The hollow link of a robot arm has a round opening at its shoulder. Close it, and hold the gland through which the cable hose enters.

All positions are from the shoulder axis, about which the link swings. The opening is 222 mm across. Around it is a milled face out to 264 mm diameter, with six M6 threads on a 246 mm circle, 60° apart. The gland has an M50x1.5 thread 12 mm long and a 6 mm lock nut; it must sit on the axis. The hose can hang on it with at most 70 N, the weight of the whole harness.

The piece travels with the arm, so weight counts. It meets dust and splashes and is taken off for cable changes. Quantity: 800 a year.

Weight and a small load point to aluminium sheet: 3 mm of 5052-H32 weighs about 0.42 kg here, where steel of the same thickness would weigh 1.2 kg. The shape is flat, so laser cutting makes it in one step. The edges are then tumbled and the disc is powder-coated.

The disc is 264 mm in diameter and covers the whole milled face. It overlaps the opening by 21 mm all round, which leaves a broad land for sealing. Six 6.6 mm holes on the 246 mm circle take the M6 screws.

A 50.5 mm hole in the middle passes the M50 thread and puts the hose on the shoulder axis. When the link swings, the hose swivels there and is not dragged round a circle. The 3 mm sheet and the 6 mm nut together use 9 mm of the 12 mm thread.

The model, in CadQuery:

```python
"""Hub cover."""

import cadquery as cq

CLEAR = {3: 3.4, 4: 4.5, 5: 5.5, 6: 6.6, 8: 9, 10: 11, 12: 13.5, 16: 17.5, 20: 22}
HUB_COVER = (264, 246, 222)

COVER_THICK, GLAND_HOLE = 3, 50.5
sizes = HUB_COVER

cover = (
    cq.Workplane("XY")
    .circle(sizes[0] / 2)
    .circle(GLAND_HOLE / 2)
    .extrude(COVER_THICK)
)
screws = (
    cq.Workplane("XY", origin=(0, 0, -1))
    .polarArray(sizes[1] / 2, 0, 360, 6)
    .circle(CLEAR[6] / 2)
    .extrude(COVER_THICK + 2)
)

result = cover.cut(screws)
```
